A ground steel shaft, 4.97 mm across, swings up to 90 degrees each way in the plastic roof of a car's steering servo, and needs a bearing there. With the bearing's lower face as datum, a fixed lip closes its seat at 2.1 mm, and the plastic around it begins 0.2 mm up. The shaft's shoulder, 3.3 mm in radius, rubs on the lower face. The steering link presses the shaft sideways with about 60 N. Two travel stops hang from the roof beside the seat and leave room for 7.3 mm across. The bearing is fitted from below and must stay put without glue, in dust and damp, with grease from assembly only. We need 100,000 a year, and price matters more than low friction.

With slow, part-turn motion, a plain bush does the work of a ball bearing for much less money. The side load over about 2 mm of bore is 60 / (5 × 2) = 6 MPa, which greased brass carries easily. C360 cuts quickly from bar.

The bore is 5.0 mm, so the shaft has 0.03 mm of play. The outside is 7.0 mm, which leaves a 1 mm wall and puts the whole of the 3.3 mm shoulder on brass rather than on plastic. Height is the full 2.1 mm up to the lip.

Thrust face, bore and seat are turned in one chucking, so they run true to each other, and the seat is knurled to hold in the plastic. A 0.3 mm chamfer at the upper outer edge leads the bush into its seat. A 0.1 mm chamfer at the bottom of the bore leads the shaft in.

The part in FreeCAD (millimetres):

```python
"""Output bush."""

import FreeCAD as App
import Part
from FreeCAD import Vector

LEAD_IN, BORE_CHAMFER = 0.3, 0.1
BUSH_D = 7.0
BUSH_BORE = 5.0
BUSH_H = 2.1

bush = Part.makeCylinder(BUSH_D / 2, BUSH_H)
top_edge = [e for e in bush.Edges if e.BoundBox.ZMin > BUSH_H - 0.01]
bush = bush.makeChamfer(LEAD_IN, top_edge)
bush = bush.cut(Part.makeCylinder(BUSH_BORE / 2, BUSH_H + 2, Vector(0, 0, -1)))

# The lead-in of the bore
high = 1.5 * BORE_CHAMFER
mouth_r = BUSH_BORE / 2 + BORE_CHAMFER
bush = bush.cut(Part.makeCone(mouth_r, mouth_r - high, high))

result = bush
Part.show(result)
```
